Above two load ports a painted steel cover panel of about 3 kg hides the cabinet's front wall. Its face must show no screws, so it is held from behind at four points by the part asked for here.

- The wall is 10 mm thick, with 5.5 mm holes 840 mm apart across and 80 mm apart in height.
- The panel's inner face lies 28.5 mm in front of the wall. The panel is 1.5 mm mild steel.
- M5 × 20 screws come through the wall from behind and reach 10 mm beyond it.
- Someone may push on the panel with 200 N at one of the points.
- The part is joined to the panel before painting.
- Number: 240 a year.

Spacer and nut become one piece, since nobody can hold a nut behind the closed panel. Its length is the gap itself, 28.5 mm, so the screw pulls it hard against the wall and the panel stands true.

At 14 mm across it has 134 mm² round the thread; 200 N makes 1.5 MPa. The diameter is there for the weld and for a steady foot on the wall.

The M5 hole is blind, 14 mm deep from the wall end: 10 mm for the screw, twice its diameter, and 4 mm of run-out. The front end stays solid, so that it can be welded to the thin panel.

S235 welds to the panel's steel and takes the same powder coat. The boss is turned and tapped from bar.

The part in OpenSCAD (millimetres):

```openscad
// Header boss.

$fn = 96;

SHEET = 1.5;
SKIN = 30;
HEADER_SCREW_M = 5;
EPS = 0.01;

module disc(d, span) {
    translate([0, 0, span[0]])
        cylinder(d = d, h = span[1] - span[0]);
}

difference() {
    disc(14, [0, SKIN - SHEET]);
    disc(HEADER_SCREW_M, [-EPS, 14]);
}
```
